- Holds the fixed ring of a strain wave reducer inside a sealed barrel, and houses a flat cable that winds as the output turns ±135°.
- Datum: the ring's seating face, on the barrel's axis; plus is forward.
- Barrel: bore 110. Three M5 screws come in radially at +6, and three more pass through at +69 into the bearing housing; angles −35, 90 and 215°.
- Ring: Ø85 x 7, behind the datum, eight M3 on a 75 circle. Its flexible cup, Ø63.5, reaches +10.
- Motor plate, at −15: spigot Ø95.96 x 2, four M3 on a 103 circle.
- Bearing housing: spigot Ø101.95 from +49 to its shoulder at +76. It is also screwed to this part before both enter the barrel.
- Cable: 12 x 0.6, arrives along the barrel's wall at 0° and winds at +28.5.
- A 6 mm pin on the output sweeps at +17, out to radius 47, and points to 270° in the middle of its travel; it needs end stops.
- Torque: 35 N m peak. 60 a year.

Ring, motor plate and bearings must share one axis, so one turned piece of aluminium 6061 locates all three. It is Ø109.9 x 91 and slides into the barrel.

An 11 mm web takes the ring in an 85.04 seat. Its 68 bore clears the flexible cup by 2.25. At 35 N m each of the eight M3 screws holds 35 / 0.0375 / 8 = 117 N. The web is also deep enough for the barrel's radial M5 threads, which carry 212 N each.

Ahead of the web a 102 bore gives the cable its winding room and then receives the bearing housing. Three countersunk M4 screws join the two on the bench. The cable comes in over a flat milled 2.45 deep, then through a 10 x 15 window.

Two reamed 6 mm holes at radius 44 hold stop pins. They stand 142.9° from the middle, which allows for both pins' thickness at 135°.

The part in FreeCAD (millimetres):

```python
"""Reducer housing. z runs forward on the barrel's axis, and the ring's seating face, the brief's datum, is at z = 139."""

import math
import FreeCAD as App
import Part
from FreeCAD import Vector


def polar(radius, angle):
    return radius * math.cos(math.radians(angle)), radius * math.sin(math.radians(angle))


def circle_of(diameter, count, start=0):
    return [polar(diameter / 2, start + 360 * k / count) for k in range(count)]


ROLL_LIMIT = 135
BARREL_D = 120
PLUG_D = 109.9
REDUCER_AT = 124
WAVE_AT = 132
SCREW_STATIONS, SCREW_ANGLES = (11, 86, 145, 208), (-35, 215, 90)
SPLINE_D = 85
SPLINE_THICK = 7
SPLINE_SCREWS = circle_of(75, 8, 22.5)
ROLL_PLATE_SCREWS = circle_of(103, 4, 45)
REDUCER_WEB, REDUCER_BORE, REDUCER_END, REDUCER_SCREW_ANGLES = (WAVE_AT + SPLINE_THICK, 150), 102, 215, (30, 150, 270)
RIBBON_AT = 167.5
RIBBON_X = 53.3
STOP_RADIUS = 44
STOP_D = 6
STOP_SEAT = 7
SPRING_PIN_GRIP = 0.04
STOP_ANGLE = ROLL_LIMIT + 2 * math.degrees(math.asin((STOP_D + SPRING_PIN_GRIP) / 2 / STOP_RADIUS))
STOP_PINS = [polar(STOP_RADIUS, 270 + side * STOP_ANGLE) for side in (1, -1)]
THREADS = {1.6: (0.35, 1.8, 3, 3, 1.5), 2: (0.4, 2.4, 3.8, 3.5, 1.5), 2.5: (0.45, 2.9, 4.5, 4.7, 2), 3: (0.5, 3.4, 5.5, 5.7, 2.5), 4: (0.7, 4.5, 7, 7.6, 3), 5: (0.8, 5.5, 8.5, 9.5, 4),
           6: (1, 6.6, 10, 10.5, 5), 8: (1.25, 9, 13, 14, 6), 12: (1.5, 13, 18, 21, 10)}
DRILL_POINT = 140


def on(way, level, points):
    """Places on the face at that level which looks that way, z out of the face."""
    turn = App.Rotation(Vector(1, 0, 0), 0 if way == "+Z" else 180)
    return [App.Placement(Vector(x, y, level), turn) for x, y in points]


def around(radius, z, angles):
    return [App.Placement(Vector(*polar(radius, angle), z), App.Rotation(Vector(0, 0, 1), Vector(*polar(1, angle), 0)))
            for angle in angles]


def revolved(steps):
    """A round piece from the steps (diameter, z) of its half section; a third number chamfers the corner."""
    spots = [Vector(step[0] / 2, 0, step[1]) for step in steps]
    points = []
    for k, here in enumerate(spots):
        if len(steps[k]) > 2:
            size = steps[k][2]
            back = (spots[k - 1] - here).normalize()
            ahead = (spots[(k + 1) % len(spots)] - here).normalize()
            points += [here + back * size, here + ahead * size]
        else:
            points.append(here)
    face = Part.Face(Part.makePolygon(points + points[:1]))
    return face.revolve(Vector(0, 0, 0), Vector(0, 0, 1), 360)


def sink(part, places, steps):
    tool = revolved(steps)
    return part.cut([tool.transformed(place.toMatrix()) for place in places])


def drill_tip(diameter, depth):
    return [(diameter, -depth), (0, -depth - diameter / 2 / math.tan(math.radians(DRILL_POINT / 2)))]


def bore(part, places, diameter, depth):
    return sink(part, places, [(0, 0), (diameter, 0), (diameter, -depth), (0, -depth)])


def ream(part, places, diameter, depth):
    core = round(diameter - 0.2, 1)
    return sink(part, places, [(0, 0), (diameter, 0), (diameter, -depth), (core, -depth), *drill_tip(core, depth + 1)])


def tap(part, places, size, depth):
    pitch = THREADS[size][0]
    core = round(size - pitch + 0.01, 1) if size > 3 else size - pitch
    return sink(part, places, [(0, 0), (size, 0), (size, -depth), (core, -depth), *drill_tip(core, depth + 2.5 * pitch)])


def countersink(part, places, size, length, above=0):
    """For an ISO 10642 head; the cone runs on above its place where the face is curved."""
    hole, head = THREADS[size][1], 2.24 * size
    return sink(part, places, [(0, above), (head + 2 * above, above), (hole, (hole - head) / 2), (hole, -length), (0, -length)])


def ribbon_flat(part, start, end):
    x = RIBBON_X - 0.8
    return part.cut(Part.makeBox(BARREL_D - x, 40, end - start, Vector(x, -20, start)))


REDUCER_SCREWS = around(PLUG_D / 2 - 0.3, SCREW_STATIONS[3], REDUCER_SCREW_ANGLES)

back, front = REDUCER_WEB
# the flat cable winds in the room ahead of the web
part = revolved([(96, REDUCER_AT, 0.5), (PLUG_D, REDUCER_AT, 0.5), (PLUG_D, REDUCER_END, 0.5), (REDUCER_BORE, REDUCER_END, 1), (REDUCER_BORE, front), (68, front), (68, back),
                 (SPLINE_D + 0.04, back), (SPLINE_D + 0.04, WAVE_AT + 2, 0.5), (96, WAVE_AT + 2)])
part = ribbon_flat(part, REDUCER_AT, RIBBON_AT + 10)
slot = Part.makeBox(7, 10, 15, Vector(48, 2, RIBBON_AT - 7.5))
slot = slot.makeFillet(2.2, [e for e in slot.Edges if e.BoundBox.XLength > 1])
part = part.cut(slot)
part = bore(part, on("-Z", back, SPLINE_SCREWS), 3, front - back)
part = ream(part, on("+Z", front, STOP_PINS), STOP_D, STOP_SEAT)
part = tap(part, around(PLUG_D / 2, SCREW_STATIONS[2], SCREW_ANGLES), 5, 9)
part = tap(part, on("-Z", REDUCER_AT, ROLL_PLATE_SCREWS), 3, 10)
part = bore(part, around(PLUG_D / 2, SCREW_STATIONS[3], SCREW_ANGLES), 5.5, 5)
part = countersink(part, REDUCER_SCREWS, 4, 5, 0.4)

result = part
Part.show(result)
```
